Forty times a year, a granulator's feed chute needs a roof that closes it from above, carries two hanging flaps and helps to lift the hopper. Measured forward from the throat and across from the middle, the chute's side sheets have their outer faces at ±400 mm at the throat, ±530 mm from 338 mm on, and end at 403 mm; the flaps' bars are welded on underneath at 88 to 103 mm and 312 to 327 mm. When the hopper, an estimated 420 kg with its chute, is craned on during assembly, two of its four lifting points are in this roof, while the other two lie 397 mm behind the throat and the centre of mass about 338 mm behind it.

The roof is a flat piece of 4 mm S235, laser-cut and welded on. It lies on top of the side sheets and ends level with their outer faces, so the corner is closed and flush outside, the fillet weld runs along its inside, and the sheet needs no bends.

Two 16 mm holes, 218 mm to each side of the middle, take the lifting gear. They lie 196 mm in front of the throat, between the two flap bars, which stiffen the sheet on either side and leave its underside free there.

The rear lifting points are close to the centre of mass and carry most of the hopper. The front pair takes 420 x 9.81 x (397 - 338) / (397 + 196) = 410 N, or 205 N a hole. This bends the sheet between the bars, which are 209 mm apart. On a strip as wide as that, it gives 205 x 209 / 4 / (209 x 4² / 6) = 19 N/mm², so the thin sheet needs no reinforcement.

The part in OpenSCAD (millimetres):

```openscad
// Chute roof.

$fn = 96;

eps = 0.01;

HOPPER_FRONT = -164;
LIFT_HOLE_D = 16;
FRAME_T = 10;
CHUTE_T = 4;
THROAT_Y = HOPPER_FRONT - FRAME_T;
THROAT_HALF = 400;
MOUTH_Y = -577;
MOUTH_HALF = 530;
FLARE_Y = -512;
CHUTE_HOLES = [for (x = [-218, 218]) [x, -370]];
CHUTE_PLAN = [[MOUTH_HALF, MOUTH_Y], [MOUTH_HALF, FLARE_Y], [THROAT_HALF, THROAT_Y]];

function mirrored(half) =
    concat(half, [for (i = [len(half) - 1 : -1 : 0]) [-half[i][0], half[i][1]]]);

module pierce(points, diameter, thick) {
    for (p = points)
        translate([p[0], p[1], -eps])
            cylinder(d = diameter, h = thick + 2 * eps);
}

// The middle of the throat edge is the origin.
translate([0, -THROAT_Y, 0])
    difference() {
        linear_extrude(CHUTE_T)
            polygon(mirrored(CHUTE_PLAN));
        pierce(CHUTE_HOLES, LIFT_HOLE_D, CHUTE_T);
    }
```
